- Task: swing the lever of a hand rivet gun open after each squeeze.
- Datum: pivot axis and middle plane, handles closed.
- Pivot pin: 7 mm; the spring may hang on it.
- Frame floor: 1.9 mm thick, underside 22.5 mm below the axis. A 3.5 mm hole, 8.5 mm behind the axis and 6.6 mm toward the near side, takes one end.
- Lever: the underside of its back is 16 mm above the axis at 29 mm behind it, and rises rearward. The other end pushes there.
- Room: 7.9 mm each side of the middle plane; no more than 5.6 mm ahead of the axis, where the jaw case slides.
- Motion: the lever opens 33 degrees, and can close 1.5 degrees further.
- At full opening at least 340 N·mm must remain, to part the jaws and lift the lever.
- Grease and dust; 100,000 a year.

A torsion coil fits between the lever's legs and needs no seat of its own, since it hangs on the pivot pin. It has 4.3 turns of 2 mm spring steel wire, 18 mm across the wire's centres. The wide coil keeps the rate low, about 11 N·mm per degree.

It is wound 80 degrees with the handles closed. Opening gives back 33, and the last 47 degrees leave 515 N·mm, above the 340 needed. At the squeezed stop, 890 N·mm puts 32 × 890 / (π × 2³) = 1,130 MPa in the wire.

The lower leg slopes 55 degrees into the floor hole. The upper leg is 27 mm long and ends under the lever's back. Together they draw the coil back against the pin, clear of the jaw case. Closing winds the coil tighter. It is made on a wire former and stress relieved.

The model, in FreeCAD:

```python
"""Opening spring, as it stands with the handles closed, wound 80 degrees.

Free, as it is formed, it has 4.1 turns, 19 mm across the wire's centres, and its upper leg stands 80 degrees further up.
Origin in the middle of the coil, 4.5 mm behind the pivot axis and 1.6 mm from the middle plane toward the near side;
X points rearward, Y away from the near side, Z up.
"""

from math import cos, radians, sin

import FreeCAD as App
import Part
from FreeCAD import Vector

PIVOT_H = 22.5
COIL_WIRE = 2
COIL_R = 9
COIL_PITCH = 2.3
COIL_TURNS = 4
LOW_LEG_ANGLE = 55
TOP_LEG_ANGLE = 13
TOP_LEG = 27
LOW_COS, LOW_SIN = cos(radians(LOW_LEG_ANGLE)), sin(radians(LOW_LEG_ANGLE))
LOW_LEG = (PIVOT_H - (COIL_R + COIL_WIRE / 2) * LOW_COS) / LOW_SIN
WRAP = 360 * COIL_TURNS + 180 - LOW_LEG_ANGLE - TOP_LEG_ANGLE
COIL_L = COIL_PITCH * WRAP / 360


def leg(angle, side, length):
    """Root and tip of a leg of the opening spring; side 1 is the upper leg."""
    way = Vector(cos(radians(angle)), 0, side * sin(radians(angle)))
    root = Vector(-way.z * COIL_R, COIL_L / 2, way.x * COIL_R) * side
    return root, root + way * length


LOW_ROOT, LOW_TIP = leg(LOW_LEG_ANGLE, -1, LOW_LEG)
TOP_ROOT, TOP_TIP = leg(TOP_LEG_ANGLE, 1, TOP_LEG)

coil = Part.makeHelix(COIL_PITCH, COIL_L, COIL_R)
coil.Placement = App.Placement(
    Vector(0, LOW_ROOT.y, 0),
    App.Rotation(Vector(LOW_ROOT.x, 0, LOW_ROOT.z), Vector(), Vector(0, 1, 0), "ZXY"),
)
path = Part.Wire(
    [
        Part.makeLine(LOW_TIP, LOW_ROOT),
        *coil.Edges,
        Part.makeLine(TOP_ROOT, TOP_TIP),
    ]
)

profile = Part.Wire(Part.makeCircle(COIL_WIRE / 2, LOW_TIP, LOW_ROOT - LOW_TIP))
spring = path.makePipeShell([profile], True, True)

result = spring
Part.show(result)
```
